- Gives 350 W from ten heat pipe legs to air blown through a processor cooler. 20,000 a year.
- Datum: the stack's vertical centre line; x along the air, y across it.
- Legs: 6 mm diameter, upright, at (±14, ±48), (±14, ±21) and (0, ±36), straight over 109 mm. They are soldered in, with paste laid by a needle once the stack is in place.
- A fan with a 114 mm opening stands at each x face. Air flows toward -x.
- Two spring wires of 1.2 mm a side hold the fans. Each catches the stack's side about 16 mm from the centre line in x, 15 to 24 mm above and below the fans' mid-height, and pulls toward its fan with 10 N.
- Screwdriver shanks of 10 mm pass at x = ±30.5.
- Surface at most 20 K above the air, reckoned at 40 W/m²K. Mass up to 0.45 kg.

At 40 W/m²K and 20 K, 350 W needs 0.44 m². Fifty-four plates at 2 mm pitch fill 108 mm of the straight legs and give 0.61 m². In copper the plates alone would weigh 1.09 kg, so they are aluminium 1050, 0.4 mm thick, nickel plated for solder.

A depth of 48.6 mm leaves the screwdrivers 1.2 mm. The width is 125 mm.

A progressive die stamps the plates. Their side edges fold up 1.9 mm, and two rows of dovetail tabs a side hook each plate into the next, so the stack leaves the die as one block.

Each pipe hole is a 6.1 mm keyhole with a collar reaching the next plate, which sets the pitch. Its 5 mm channel takes the needle and sits downstream of the pipe; about 250° of the pipe still faces collar.

Four grooves, 4 mm deep and undercut by 1 mm, keep the spring wires from slipping out sideways.

The model, in build123d:

```python
"""Fin stack."""

from build123d import *

FIN_DEPTH = 48.6
FIN_WIDTH = 125
FIN_T = 0.4
FIN_PITCH = 2
FIN_COUNT = 54
FIN_CORNER = 2
FOLD_X, LOCK_X, LUG_W, SEAM_W = 13, 10, 1, 0.1  # folded edges, with two rows of zipper locks
LOCK = [(1.2, 0), (1.6, 0.8), (0.5, 1.5)]  # half of the dovetail tab that hooks into the next fin's fold, on each side of its lug
FLANGES = [(-FOLD_X, -LOCK_X - LUG_W / 2), (-LOCK_X + LUG_W / 2, LOCK_X - LUG_W / 2), (LOCK_X + LUG_W / 2, FOLD_X)]
FEED_D, FEED_OFF = 5, 2.2  # each collar is a keyhole: a needle lays solder paste down its channel, in the pipe's lee, which is wide enough to draw the collar from
GROOVE_X, GROOVE_W, GROOVE_DEPTH, GROOVE_LIP = 17, 3.8, 4, 1  # undercut seats of the fan clips
PIPE_SEAT = 6.1
LEG_X, LEG_OUTER, LEG_MIDDLE, LEG_INNER = 14, 48, 36, 21
LEGS = [(x * LEG_X, s * y) for x in (-1, 1) for s in (-1, 1) for y in (LEG_OUTER, LEG_INNER)] + [(0, s * LEG_MIDDLE) for s in (-1, 1)]
SIDES = (-1, 1)


def fin_outline():
    x, y, g = FIN_DEPTH / 2, FIN_WIDTH / 2, GROOVE_X - GROOVE_W
    quarter = [(x, y, FIN_CORNER), (GROOVE_X - GROOVE_LIP, y, 0.8), (GROOVE_X, y - GROOVE_DEPTH, 0.5), (g, y - GROOVE_DEPTH, 0.5), (g, y, 0)]
    half = quarter + [(-u, v, r) for u, v, r in reversed(quarter)]
    return half + [(-u, -v, r) for u, v, r in half]


def keyhole(more=0):
    """A pipe's hole with its channel for the solder paste, grown by more."""
    with BuildSketch(mode=Mode.PRIVATE) as hole:
        Circle(PIPE_SEAT / 2 + more)
        SlotCenterPoint((-FEED_OFF / 2, 0), (0, 0), FEED_D + 2 * more)
    return hole.sketch


def lock(z, less=0):
    """Outlines of the two dovetails on one fold."""
    half = [(x - less, z + up) for x, up in LOCK]
    return [Polygon(*[(u * LOCK_X + s * x, up) for s in SIDES for x, up in half[::s]], align=None, mode=Mode.PRIVATE) for u in SIDES]


def make_fin(first=False, last=False):
    """A plate with two folded edges. Their tabs hook into the sockets of the next fin, on both sides of its lugs."""
    hole = keyhole()
    with BuildSketch() as plate:
        Polygon(*[corner[:2] for corner in fin_outline()], align=None)
        for x, y, r in fin_outline():
            if r:
                fillet(plate.vertices().sort_by_distance((x, y))[0], r)
        with Locations(*LEGS):
            add(hole, mode=Mode.SUBTRACT)
    sides = [Plane.XZ.offset(s * (FIN_WIDTH - FIN_T) / 2) for s in SIDES]
    with BuildSketch() as folds:
        for x0, x1 in FLANGES:
            Polygon((x0, -1), (x1, -1), (x1, 2 * FIN_PITCH), (x0, 2 * FIN_PITCH), align=None)
    with BuildPart() as fin:
        extrude(plate.sketch, FIN_T)
        with BuildSketch(*sides):
            Rectangle(2 * FOLD_X, FIN_PITCH - SEAM_W * (not last), align=(Align.CENTER, Align.MIN))
            if not last:
                add(lock(FIN_PITCH - SEAM_W, SEAM_W))
            add(folds.sketch, mode=Mode.INTERSECT)
        extrude(amount=FIN_T / 2, both=True)
        if not first:
            with BuildSketch(*sides):
                add(lock(0))
                add(folds.sketch, mode=Mode.INTERSECT)
            extrude(amount=FIN_T / 2, both=True, mode=Mode.SUBTRACT)
    return fin.part


fins = [make_fin(first=True), *[make_fin()] * (FIN_COUNT - 2), make_fin(last=True)]
collar = extrude(keyhole(FIN_T) - keyhole(), FIN_COUNT * FIN_PITCH)
with BuildPart() as stack:
    add([Pos(0, 0, k * FIN_PITCH) * fin for k, fin in enumerate(fins)] + [Pos(*leg) * collar for leg in LEGS])

result = stack.part
```
